We need a piece that closes the battery bay of a toy quadcopter from above and carries its flight board. Datum: the tops of the bay's four screw bosses, y = 0 at the craft's centre, door toward +y.

- Bosses for 1.4 mm tapping screws: (±9, -26.5) and (±14.6, 21.2).
- Cell below: 25 mm wide, y -24 to 21, top 0.8 mm under the datum. It slides in from +y.
- Board above: 38 mm square, 3 mm holes at ±16, underside 6.8 mm up. Its rubber grommets squeeze to 0.85 mm under shouldered 1.4 mm screws.
- Slide switch, 8.6 x 3.7 mm, centred at y -27, top 9 mm down: keep it from lifting.
- Door pins, 1.9 mm, out to x ±15.4, at y 28.9 and 11.5 mm down: trap them. The shut door's back, at y 29.7, needs a stop.
- Two 1.2 mm battery leads at x 0.6 and 4.4, y 20.7, 3 mm up: take the pull off their solder.

Yearly need is 100,000.

Five jobs meet over the cell, and one ABS moulding does them all with the four screws already there. It is a 0.9 mm plate with three long windows, since only the strips between them are needed to keep the cell down.

Four posts rise to 5.95 mm. The shouldered screws seat on them, so the shoulders' length sets how far the grommets' lips are squeezed, to 0.85 mm, and the board touches only rubber. Each post is cored right through at 1.1 mm for the thread.

Two fingers reach down 9 mm to the switch's top. At the rear corners, legs come down to 0.15 mm above the door's pins, so the pins drop in first and are trapped when the plate is screwed down. One small tongue at the +x side of the opening stops the door.

The rear bar slopes up 1.5 mm toward the door and leads the cell in. A comb on it has 1.1 mm slots, which pinch the 1.2 mm leads.

CAD program (CadQuery, mm):

```python
"""Battery holder. A grid over the cell, z = 0 at its underside. It carries the board, grips the battery leads, traps the switch and the door's pins, and stops the door."""

import math
import cadquery as cq

WALL = 0.9
PLAY = 0.15  # on each side, between moulded pieces that locate each other
DRAFT_ANGLE = 0.7
DRAFT = math.tan(math.radians(DRAFT_ANGLE))
PILOT = 1.1
SCREW_CLEAR = 1.6
KEEL_REAR = 31.5
KEEL_DEPTH = 23.5
KEEL_EDGE_R = 2
KEEL_DRAFT = 1.5
FLOOR = WALL - KEEL_DEPTH
CELL_L, CELL_W, CELL_T, CELL_FRONT = 45, 25, 8.5, -24  # pouch 852543 with 2 mm for its protection board
CELL_SWELL = 0.8
CELL_SIDE_PLAY = 0.4
CELL_REAR = CELL_FRONT + CELL_L
CELL_Z = 2 * KEEL_EDGE_R + 0.2 - KEEL_DEPTH  # the cell slides out over the curl of the open door
RAIL_X = CELL_W / 2 + CELL_SIDE_PLAY
HOLDER_Z, HOLDER_T = CELL_Z + CELL_T + CELL_SWELL, 0.9
HOLDER_SCREWS = [(way * x, y) for x, y in ((9, CELL_FRONT - 2.5), (14.6, 21.2)) for way in (-1, 1)]
DOOR_W = 28
DOOR_TOP = -8.7
DOOR_T = 1.2
DOOR_PIN_D = 1.9
DOOR_PIN_END = 15.4
HINGE_Y = KEEL_REAR - KEEL_DEPTH * math.tan(math.radians(KEEL_DRAFT)) - KEEL_EDGE_R
HINGE_Z = KEEL_EDGE_R - KEEL_DEPTH
HINGE_TOE = HINGE_Y - DOOR_PIN_D / 2 - PLAY - 1
HOLDER_BAR = [(CELL_REAR - 2, 0), (CELL_REAR + 1, DOOR_TOP - HOLDER_Z + 0.2)]  # underside of the holder's rear bar: it rises to the lintel and leads the cell in
HOLDER_BAR_HALF = RAIL_X - 0.5
DOOR_FACE = KEEL_EDGE_R
SWITCH_W = 3.7
SWITCH_H = 3.6
SWITCH_Y = CELL_FRONT - 1.2 - SWITCH_W / 2
LEAD_D, COMB_Y, COMB_Z = 1.2, 20.7, -7  # battery leads of 22 AWG; a comb on the holder grips them ahead of their solder
BOARD_HOLES = 32
BOARD_Z = -3.2
POST_D = 3.8
POST_FOOT_D = 4.2
DAMPER_SQUEEZED = 0.85
CELL_PADS = [(4.4, 16.4), (0.6, 16.4)]


def boss(d, tip, root):
    """A drafted boss that rises from root to tip, d across at its tip."""
    height = tip - root
    return cq.Solid.makeCone(d / 2 + DRAFT * height, d / 2, height, cq.Vector(0, 0, root))


def rib(x0, x1, y0, y1, tip, root):
    """A drafted rib or block that covers x0 to x1 and y0 to y1 at its tip."""
    width, length, growth = abs(x1 - x0), abs(y1 - y0), 2 * DRAFT * abs(root - tip)
    return (
        cq.Workplane("XY", origin=((x0 + x1) / 2, (y0 + y1) / 2, tip))
        .rect(width, length)
        .workplane(offset=root - tip)
        .rect(width + growth, length + growth)
        .loft(ruled=True)
    )


def block(x0, x1, y0, y1, z0, z1):
    return (
        cq.Workplane("XY")
        .box(abs(x1 - x0), abs(y1 - y0), abs(z1 - z0))
        .translate(((x0 + x1) / 2, (y0 + y1) / 2, (z0 + z1) / 2))
    )


edge, nose, jamb = DOOR_PIN_END + 1, SWITCH_Y - 2, DOOR_W / 2 + 0.1
front, door_back, comb = CELL_FRONT + 2, HINGE_Y + DOOR_FACE - DOOR_T, COMB_Z - HOLDER_Z
(ramp, _), (rear, lintel) = HOLDER_BAR

side = [(11.5, nose), (edge, front), (edge, HINGE_TOE), (DOOR_PIN_END + 0.1, door_back), (jamb, door_back), (jamb, HINGE_TOE - 1),
        (HOLDER_BAR_HALF, rear), (HOLDER_BAR_HALF, ramp)]
windows = (
    cq.Workplane("XY", origin=(0, (front + ramp - 1.5) / 2, 0))
    .rarray(9.4, 1, 3, 1)
    .rect(7.4, ramp - 1.5 - front)
    .extrude(HOLDER_T)
    .edges("|Z")
    .fillet(1.5)
)
switch_notch = (
    cq.Workplane("XY", origin=(0, SWITCH_Y - 1, 0))
    .rect(6, 7)
    .extrude(HOLDER_T)
    .edges("|Z")
    .fillet(1)
)
post_feet = cq.Workplane("XY").rarray(BOARD_HOLES, BOARD_HOLES, 2, 2).circle(POST_FOOT_D / 2).extrude(HOLDER_T)
holder = (
    cq.Workplane("XY")
    .polyline(side + [(-x, y) for x, y in reversed(side)])
    .close()
    .extrude(HOLDER_T)
    .cut(windows)
    .cut(switch_notch)
    .union(post_feet)
    .union(block(jamb - 1, jamb + 0.5, door_back - 1.8, door_back, 0, HOLDER_T))  # the shut door lies against this
)

rear_bar = (
    cq.Workplane("YZ")
    .polyline(HOLDER_BAR + [(rear, lintel + HOLDER_T), (rear - 1, lintel + HOLDER_T), (ramp - 1, HOLDER_T), (ramp - 1, 0)])
    .close()
    .extrude(HOLDER_BAR_HALF, both=True)
)
holder = holder.union(rear_bar)

holder = holder.union(rib(CELL_PADS[1][0] - 2, CELL_PADS[0][0] + 2, COMB_Y - 0.55, COMB_Y + 0.55, comb + LEAD_D, lintel))
for x, _ in CELL_PADS:
    holder = holder.cut(block(x + 0.05 - LEAD_D / 2, x + LEAD_D / 2 - 0.05, COMB_Y - 1, COMB_Y + 1, comb - LEAD_D / 2, comb + LEAD_D))

# each screw's shoulder seats on its post, which sets the damper's squeeze
post = boss(POST_D, BOARD_Z - DAMPER_SQUEEZED - HOLDER_Z, 0.5)
posts = cq.Workplane("XY").rarray(BOARD_HOLES, BOARD_HOLES, 2, 2).eachpoint(lambda loc: post.moved(loc))
pilots = (
    cq.Workplane("XY", origin=(0, 0, -1))
    .rarray(BOARD_HOLES, BOARD_HOLES, 2, 2)
    .circle(PILOT / 2)
    .extrude(BOARD_Z - HOLDER_Z + 1)
)
holder = holder.union(posts).cut(pilots)

for way in (-1, 1):
    inner, outer = way * (jamb + 0.15), way * (DOOR_PIN_END - 0.1)
    holder = (
        holder
        .union(rib(way * 3.2, way * 4.2, SWITCH_Y - 1.5, SWITCH_Y + 1.5, FLOOR + SWITCH_H - HOLDER_Z, 0.5))
        .union(rib(inner, outer, HINGE_TOE, HINGE_Y + 0.6, HINGE_Z + DOOR_PIN_D / 2 + PLAY - HOLDER_Z, 0.5))
        .union(block(inner, outer, HINGE_TOE, HINGE_TOE + 1, FLOOR + PLAY - HOLDER_Z, HINGE_Z + 1.5 - HOLDER_Z))
    )

screw_holes = (
    cq.Workplane("XY", origin=(0, 0, -1))
    .pushPoints(HOLDER_SCREWS)
    .circle((SCREW_CLEAR + 0.1) / 2)
    .extrude(3)
)
holder = holder.cut(screw_holes)

result = holder
```
